A toy gearmotor's ABS shell needs a lid that also supports the gears. Z runs along the axle, X from the axle toward the motor.

- The shell's rim is at Z 4, with 1.2 mm walls. Outside, it is rounded to 11.2 mm about the axle, runs along the motor at Y ±12.1 and ends at X 55. A bracket leg is clamped on the lid at Z 9.5 by 4 mm bolts at X 20.5, Y ±8.
- Output gear at X 0: face at Z 7.3, with a 6.1 mm hub running through the lid.
- Gear pin at X 12: 2 mm, ending at Z 8.6. The gear on it ends at Z 7.3.
- The motor's flat lies at Z 6.75, from X 25.2 to 50.2, and must not rattle.
- Four 2 x 12 mm tapping screws at X 6.5, Y ±10.6 and X 52.6, Y ±8.7. Their heads, 3.8 mm across and 1.6 mm high, may stand 0.8 mm above Z 9.5.
- Two 1.2 mm leads leave through the rear wall at the seam. A tug must not reach the motor's solder joints.
- Hub and pin are loaded sideways with up to 15 N.
- 50,000 a year.

Being ABS like the shell, the lid shrinks alike in moulding and the two rims match. It is 5.5 mm deep, with 1.2 mm walls.

Hub and pin are both carried at this end, which shares the 15 N with the shell. The hub runs in a 6.25 mm bore, 2.1 mm long with its lead-ins and 1.5 mm without, and the boss round it stops the output gear after 0.1 mm of float. The pin enters a blind boss by 1.2 mm. Three lips reach 1.2 mm into the shell, about 0.1 mm from its walls, and line the bores up, except that none stops the lid from sliding away from the motor. That way the screws stop it, with at most 0.1 mm of play in their holes.

Two ribs end 0.05 mm from the motor's flat, and the shell leaves as much on the other side, so the ribs alone would leave the motor 0.1 mm to rattle in. Each rib therefore has two pointed crush ridges on its edge, 0.3 mm high: with the motor pressed against the shell, they stand 0.2 mm in its way, so they are squashed and hold it. The screw heads are sunk 1 mm, so they stand 0.6 mm proud. Pads inside thicken the floor there, where only 0.2 mm would be left at the pocket's edge.

The notch for the leads closes to 0.9 mm and squeezes each lead by 0.3 mm.

The model, in build123d:

```python
"""Gear lid."""

import functools
import math
from build123d import *

PLAY = 0.2  # twice a lip's gap to the shell, and what the ribs get extra at each side
LEAD_IN = 0.3
DRAFT, BORE_DRAFT = 1, 0.6
CORNER_R, ROOT_R = 0.6, 0.3  # inside the housings: between wall and floor, and at the roots of ribs and bosses
CASE_HALF, CASE_SEAM, CASE_WALL, CASE_EDGE = 9.5, 4, 1.2, 1
CASE_NOSE, CASE_SIDE, CASE_STEP, CASE_END = 11.2, 12.1, 49.5, 55
CASE_BOSS = 2.4
ROOM_R, REAR_BOSS_R = 0.8, 2  # upright corners of the rooms; the rear bosses are rounded clear of the motor's end
FRONT_SCREW, REAR_SCREW = (6.5, 10.6), (CASE_END - CASE_BOSS, 8.7)
CASE_SCREWS = [(x, side * y) for x, y in (FRONT_SCREW, REAR_SCREW) for side in (1, -1)]
SCREW_CLEAR = 2.2
SCREW_SINK = 1
CROSS_BOLT_X, CROSS_BOLT_Y, CROSS_BOLT_HOLE, CROSS_BOLT_BOSS = 20.5, 8, 4.4, 3.1
CROSS_BOLTS = [(CROSS_BOLT_X, side * CROSS_BOLT_Y) for side in (1, -1)]
CASE_FLOOR = CASE_HALF - CASE_WALL
LEAD_D, LEAD_NOTCH_Y = 1.2, 3.8
LEAD_PINCH = 0.9  # strain relief: the screws shut the notch to this height on the leads
MOTOR_D, MOTOR_AF, MOTOR_L, MOTOR_X, MOTOR_Z = 20, 15, 25, 25.2, -0.75
CRADLES = (29, 45)
CRUSH_Y, CRUSH_W, CRUSH_H = 5, 0.4, 0.3  # pointed ridges on the cradles' edges: place, width, height
MODULE = 0.5
JOURNAL_PLAY = 0.15
PINION_TEETH = 12
WHEEL_TEETH = 36
PIN_X = MODULE * (PINION_TEETH + WHEEL_TEETH) / 2
PIN_D, PIN_L, PIN_Z, PIN_BOSS_D, PIN_PLAY = 2, 16, -7.4, 4.6, 0.04
OUTPUT_Z = (4.6, 7.3)  # back and face of the wheel
OUTPUT_HUB_D = 6.1
BEARING_BOSS_D = 8.7
END_FLOAT = 0.1  # from a gear's face to the boss that stops it
DOWN = (Align.CENTER, Align.CENTER, Align.MAX)


def tan(degrees):
    return math.tan(math.radians(degrees))


def level(z):
    return Plane.XY.offset(z)


def corners(sketch, *points):
    """The vertices of a sketch that lie nearest to the points."""
    return [sketch.vertices().sort_by_distance((*p, 0))[0] for p in points]


def drafted(sketch, z0, z1, angle):
    """A prism that has the sketch's size at z0 and narrows toward z1."""
    with BuildPart() as prism:
        extrude(level(z0) * sketch, amount=abs(z1 - z0), dir=(0, 0, z1 - z0))
        draft(prism.faces().sort_by(Axis.Z)[1:-1], Plane((0, 0, z0), z_dir=(0, 0, z1 - z0)), angle)
    return prism.part


def rooted(sketch, z0, z1, angle=DRAFT):
    """A drafted rib or boss on a floor at z0, with its root rounded; its foot lies in the floor."""
    with BuildPart() as rib:
        extrude(level(z0) * offset(sketch, ROOT_R + 0.1, kind=Kind.INTERSECTION, mode=Mode.PRIVATE), amount=0.1, dir=(0, 0, z0 - z1))
        add(drafted(sketch, z0, z1, angle))
        floor = rib.faces().filter_by(Plane.XY).sort_by(Axis.Z)[1]
        fillet(floor.inner_wires()[0].edges(), ROOT_R)
    return rib.part


def round_boss(d, z0, z1):
    with BuildSketch() as foot:
        Circle(d / 2)
    return rooted(foot.sketch, z0, z1)


def straight_rib(size, z0, z1, angle=DRAFT):
    with BuildSketch() as foot:
        Rectangle(*size)
    return rooted(foot.sketch, z0, z1, angle)


def plain_bore(d, z0, z1, lead_in=LEAD_IN):
    """The room of a round bore with a lead-in at both ends."""
    with BuildPart() as bore:
        with BuildSketch(Plane.XZ):
            Polygon((0, z0), (d / 2 + lead_in, z0), (d / 2, z0 + lead_in), (d / 2, z1 - lead_in), (d / 2 + lead_in, z1), (0, z1), align=None)
        revolve(axis=Axis.Z)
    return bore.part


def cored_hole(d, z0, z1, lead_in=LEAD_IN):
    """The room of a hole of that size at its mouth z0, which narrows toward z1 by the draft of its core pin."""
    way = math.copysign(1, z1 - z0)
    with BuildPart() as hole:
        with BuildSketch(Plane.XZ):
            Polygon((0, z0), (d / 2 + lead_in, z0), (d / 2, z0 + way * lead_in), (d / 2 - abs(z1 - z0) * tan(BORE_DRAFT), z1), (0, z1), align=None)
        revolve(axis=Axis.Z)
    return hole.part


@functools.cache
def case_outline():
    with BuildSketch() as outline:
        with BuildLine():
            x, y = FRONT_SCREW
            neck = x - math.sqrt(CASE_BOSS**2 - (CASE_NOSE - y) ** 2)
            heel = x + math.sqrt(CASE_BOSS**2 - (CASE_SIDE - y) ** 2)
            tail = REAR_SCREW[1] + CASE_BOSS
            for s in (1, -1):
                Line((0, s * CASE_NOSE), (neck, s * CASE_NOSE))
                ThreePointArc((neck, s * CASE_NOSE), (x, s * (y + CASE_BOSS)), (heel, s * CASE_SIDE))
                Polyline((heel, s * CASE_SIDE), (CASE_STEP - 1, s * CASE_SIDE), (CASE_STEP + 1, s * tail), (REAR_SCREW[0], s * tail))
                RadiusArc((REAR_SCREW[0], s * tail), (CASE_END, s * REAR_SCREW[1]), s * CASE_BOSS)
            Line((CASE_END, REAR_SCREW[1]), (CASE_END, -REAR_SCREW[1]))
            ThreePointArc((0, CASE_NOSE), (-CASE_NOSE, 0), (0, -CASE_NOSE))
        make_face()
        blends = [(neck, CASE_NOSE), (heel, CASE_SIDE), (CASE_STEP - 1, CASE_SIDE), (CASE_STEP + 1, tail)]
        fillet(corners(outline, *[(u, s * v) for u, v in blends for s in (1, -1)]), 2)
    return outline.sketch


@functools.cache
def case_rooms():
    """The gear room and the motor room; what they leave between them are the bosses and the bulkhead."""
    nose, side = CASE_NOSE - CASE_WALL, CASE_SIDE - CASE_WALL
    bulkhead, back = MOTOR_X - CASE_WALL - 0.1, MOTOR_X + MOTOR_L + 0.1
    waist, bay = CROSS_BOLT_Y - CROSS_BOLT_BOSS, REAR_SCREW[1] - CASE_BOSS
    shoulder, (x, y), boss = CROSS_BOLT_X - CROSS_BOLT_BOSS, FRONT_SCREW, CASE_BOSS - 0.2
    with BuildSketch() as gears:
        with BuildLine():
            for s in (1, -1):
                Line((0, s * nose), (x - boss, s * nose))
                ThreePointArc((x - boss, s * nose), (x, s * (y - boss)), (x + boss, s * side))
                Polyline((x + boss, s * side), (shoulder, s * side), (shoulder, s * CROSS_BOLT_Y))
                RadiusArc((shoulder, s * CROSS_BOLT_Y), (CROSS_BOLT_X, s * waist), -s * CROSS_BOLT_BOSS)
                Line((CROSS_BOLT_X, s * waist), (bulkhead, s * waist))
            Line((bulkhead, waist), (bulkhead, -waist))
            ThreePointArc((0, nose), (-nose, 0), (0, -nose))
        make_face()
        inside = [(x - boss, nose), (x + boss, side), (shoulder, side), (bulkhead, waist)]
        fillet(corners(gears, *[(u, s * v) for u, v in inside for s in (1, -1)]), ROOM_R)
    with BuildSketch() as motor:
        half = [(MOTOR_X - 0.15, side), (CASE_STEP - 1.5, side), (back + 0.1, side - 0.7), (back + 0.1, bay), (CASE_END - CASE_WALL, bay)]
        Polygon(*[(u, -v) for u, v in half], *half[::-1], align=None)
        fillet(corners(motor, *[(u, s * v) for u, v in half[:3] + half[4:] for s in (1, -1)]), ROOM_R)
        fillet(corners(motor, (back + 0.1, bay), (back + 0.1, -bay)), REAR_BOSS_R)
    return gears.sketch, motor.sketch


def motor_section(more=0.0):
    with BuildSketch() as section:
        Circle((MOTOR_D + more) / 2)
        Rectangle(2 * MOTOR_D, MOTOR_AF + more, mode=Mode.INTERSECT)
    return section.sketch


def lead_notch(x, y, z, wall, beyond=1.0):
    """The way out for the two leads, in a seam at the height z of a wall that ends at x: a jaw inside, a bell mouth outside."""
    jaw, mouth = 2 * LEAD_PINCH, 2 * LEAD_D + 1
    with BuildPart() as notch:
        for place, height in ((x - 1.5 * wall, jaw), (x - wall / 2, jaw), (x, mouth), (x + beyond, mouth)):
            with BuildSketch(Plane.YZ.offset(place)):
                with Locations((y, z)):
                    RectangleRounded(3 * LEAD_D, height, 0.6)
        loft(ruled=True)
    return notch.part


def case_half(way):
    """What shell (way -1) and lid (way 1) share: walls, motor cradles, cross-bolt holes."""
    with BuildPart() as cradles:
        with Locations(*[(x, 0) for x in CRADLES]):
            add(straight_rib((CASE_WALL, 2 * (CASE_SIDE - CASE_WALL + PLAY)), way * CASE_FLOOR, CASE_SEAM if way > 0 else MOTOR_Z, DRAFT / 2))
        extrude(Plane.YZ.offset(MOTOR_X) * Pos(0, MOTOR_Z) * motor_section(0.1), amount=MOTOR_L, mode=Mode.SUBTRACT)
    with BuildPart() as half:
        add(drafted(case_outline(), CASE_SEAM, way * CASE_HALF, DRAFT))
        fillet(half.faces().sort_by(Axis.Z)[0 if way < 0 else -1].edges(), CASE_EDGE)
        for room in case_rooms():
            with BuildPart(mode=Mode.SUBTRACT) as pocket:
                add(drafted(room, CASE_SEAM, way * CASE_FLOOR, DRAFT / 2))
                fillet(pocket.faces().sort_by(Axis.Z)[0 if way < 0 else -1].edges(), CORNER_R)
        add(cradles.part)
        with Locations(*CROSS_BOLTS):
            add(cored_hole(CROSS_BOLT_HOLE, CASE_SEAM, way * CASE_FLOOR, LEAD_IN / 3), mode=Mode.SUBTRACT)
            add(cored_hole(CROSS_BOLT_HOLE, way * CASE_HALF, way * CASE_FLOOR), mode=Mode.SUBTRACT)
    return half.part


LID_LIP_L = 1.2
LIP_IN = 1.5 * CASE_WALL + PLAY / 2  # from the skin to the middle of a lip
LID_LIPS = [((13, s * (CASE_SIDE - LIP_IN)), (6, CASE_WALL)) for s in (1, -1)] + [((CASE_END - LIP_IN, -3), (CASE_WALL, 4))]

seat = OUTPUT_Z[1] + END_FLOAT
with BuildPart() as pads:  # behind the sunk screw heads
    with Locations(*CASE_SCREWS):
        add(round_boss(2 * (CASE_BOSS + 1), CASE_FLOOR, CASE_FLOOR + 0.3 - SCREW_SINK))
    extrude(offset(case_outline(), -CASE_WALL / 2, mode=Mode.PRIVATE), amount=CASE_HALF, both=True, mode=Mode.INTERSECT)
with BuildPart() as lid:
    add(case_half(1))
    edge = MOTOR_Z + MOTOR_AF / 2 + 0.05  # of the cradles, over the motor's flat
    for x in CRADLES:  # crush ridges, which the motor's flat squashes; each is a triangle half sunk in its cradle
        with BuildSketch(Plane.YZ.offset(x)):
            with Locations((CRUSH_Y, edge), (-CRUSH_Y, edge)):
                Polygon((0, -CRUSH_H), (CRUSH_W, CRUSH_H), (-CRUSH_W, CRUSH_H), align=None)
        extrude(amount=CASE_WALL / 2 - 0.1, both=True)
    add(round_boss(BEARING_BOSS_D, CASE_FLOOR, seat))
    add(plain_bore(OUTPUT_HUB_D + JOURNAL_PLAY, seat, CASE_HALF), mode=Mode.SUBTRACT)
    with Locations((PIN_X, 0)):  # blind boss of the gear pin
        add(round_boss(PIN_BOSS_D, CASE_FLOOR, seat))
    with Locations(Plane((PIN_X, 0, seat), z_dir=(0, 0, -1))):
        CounterSinkHole((PIN_D + PIN_PLAY) / 2, (PIN_D + LEAD_IN) / 2, PIN_Z + PIN_L + 0.15 - seat, 90)
    for place, size in LID_LIPS:  # lips that locate the lid in the shell
        with Locations(place):
            add(straight_rib((size[0] + 2 * PLAY, size[1] + 2 * PLAY), CASE_FLOOR, CASE_SEAM))
        with Locations((*place, CASE_SEAM)):
            Box(*size, LID_LIP_L, align=DOWN)
    add(pads.part)
    with Locations(*CASE_SCREWS):
        add(cored_hole(SCREW_CLEAR, CASE_SEAM, CASE_HALF - SCREW_SINK, LEAD_IN / 3), mode=Mode.SUBTRACT)
        with Locations((0, 0, CASE_HALF)):
            Cylinder(CASE_BOSS + 0.1, SCREW_SINK, align=DOWN, mode=Mode.SUBTRACT)
    add(lead_notch(CASE_END, LEAD_NOTCH_Y, CASE_SEAM, CASE_WALL), mode=Mode.SUBTRACT)

result = lid.part
```
